- Shields a safety light curtain's sender at the left front post of a booth from knocks, and must be easy to see.
- Datum: the post's front face and outer face; heights from the floor.
- Sender: 32 mm square, 102 to 134 mm ahead of the post, its outer side 4 mm inside the post's; height 715 to 1,605 mm. Its beams leave to the right, 118 mm ahead of the post.
- Fixing side: M6 threads 20 mm behind the front face at heights 795, 982, 1,169 and 1,356 mm, under a 4 mm packer.
- Above 1,525 mm a 4 mm joining plate lies on the post, with 10.5 mm screw heads at 1,543 and 1,627 mm.
- A shove of 200 N, spread over its height.
- 2 a year.

An angle of 3 mm DC01 sheet, laser-cut and bent once, covers the sender's front and outer side and leaves the beam side open. It is powder-coated yellow.

The front leaf is 110 mm wide and runs 3 mm ahead of the sender. The side leaf reaches back 176 mm, over the packer and the joining plate, which are equally thick, so it lies flat. It spans 700 to 1,612 mm in height, past both ends of the housing and short of the upper screw head.

A sideways shove acts 160 mm ahead of the screws, where the holes leave 872 mm of height: 200 x 160 / (872 x 3² / 6) = 24 MPa, so no ribs are needed. Four 6.6 mm holes take the screws. A fifth, of 14 mm, clears the screw head at 1,543 mm. The free corners are rounded to 5 mm, because people brush past.

The model, in build123d:

```python
"""Left guard. x = 0 is the booth's middle, and the left post's outer face lies at x = -900; y runs rearward from the post's front face, z up from the floor.
It is drawn as on the right post, and then mirrored."""

import math
from build123d import *

EX = Vector(1, 0, 0)
EZ = Vector(0, 0, 1)
CLEAR = {3: 3.4, 4: 4.5, 5: 5.5, 6: 6.6, 8: 9, 10: 11, 16: 17.5}
WIDTH = 1800
P = 40  # slot profile, slot 8
SIDE_X = WIDTH / 2
FRONT_Y = P / 2
GIRT_Z = 1585
JOINER_T = 4
JOINER_ARM = 42
GUARD_T, GUARD_W, GUARD_FRONT, GUARD_BACK, GUARD_ZS, SHEET_CORNER = 3, 110, -140, 36, (700, 1612), 5
GUARD_PITCH = 187  # from the tee plate's lowest screw down
GUARD_SCREW_ZS = [GIRT_Z - JOINER_ARM - k * GUARD_PITCH for k in (4, 3, 2, 1)]


def outline(corners):
    """A sketch through corners (x, y) or (x, y, radius)."""
    with BuildSketch() as sketch:
        with BuildLine():
            Polyline(*[c[:2] for c in corners], close=True)
        make_face()
        for radius in sorted({c[2] for c in corners if len(c) > 2 and c[2]}):
            fillet([v for v in sketch.vertices() if any(c[2:] == (radius,) and math.dist(c[:2], (v.X, v.Y)) < 0.001 for c in corners)], radius)
    return sketch.sketch


def boss(points, way, d, length, mode=Mode.ADD):
    """Cylinders that start at the points."""
    with Locations(*[Plane(p, z_dir=way) for p in points]):
        Cylinder(d / 2, length, align=(Align.CENTER, Align.CENTER, Align.MIN), mode=mode)


def bore(points, way, d, depth):
    boss(points, way, d, depth, Mode.SUBTRACT)


def folded(path, t, radius=None):
    """The section of a bent sheet: path is its outer face, turning left; the metal lies to the left of it."""
    radius, points = radius or t, [Vector(*p) for p in path]
    ways = [(b - a).normalized() for a, b in zip(points, points[1:])]
    lefts = [EZ.cross(w) for w in ways]
    outer, inner = [path[0]], [tuple(points[0] + lefts[0] * t)[:2]]
    for point, before, after, a, b in zip(points[1:], ways, ways[1:], lefts, lefts[1:]):
        left = before.cross(after).Z > 0
        other = point + (a + b) * (t / (1 + a.dot(b)))
        outer.append((point.X, point.Y, radius + t if left else radius))
        inner.append((other.X, other.Y, radius if left else radius + t))
    return outline([*outer, path[-1], tuple(points[-1] + lefts[-1] * t)[:2], *inner[::-1]])


def upright_sheet(path, t, zs):
    """A folded sheet from and to in z, its four free corners rounded."""
    sheet = extrude(Plane.XY.offset(zs[0]) * folded(path, t), amount=zs[1] - zs[0], dir=EZ, mode=Mode.PRIVATE)
    corners = [e for e in sheet.edges() if min(math.dist(tuple(e.center())[:2], end) for end in (path[0], path[-1])) < 0.6 * t and e.length < 1.1 * t]
    add(sheet.fillet(SHEET_CORNER, corners))


GUARD_X = SIDE_X + JOINER_T + GUARD_T


def make_right_guard():
    with BuildPart() as part:
        upright_sheet([(GUARD_X - GUARD_W, GUARD_FRONT), (GUARD_X, GUARD_FRONT), (GUARD_X, GUARD_BACK)], GUARD_T, GUARD_ZS)
        bore([(GUARD_X, FRONT_Y, z) for z in GUARD_SCREW_ZS], -EX, CLEAR[6], GUARD_T)
        bore([(GUARD_X, FRONT_Y, GIRT_Z - JOINER_ARM)], -EX, 14, GUARD_T)  # clears a screw of the tee plate
    return part.part


with BuildPart() as part:
    add(mirror(make_right_guard(), Plane.YZ, mode=Mode.PRIVATE))

result = part.part
```
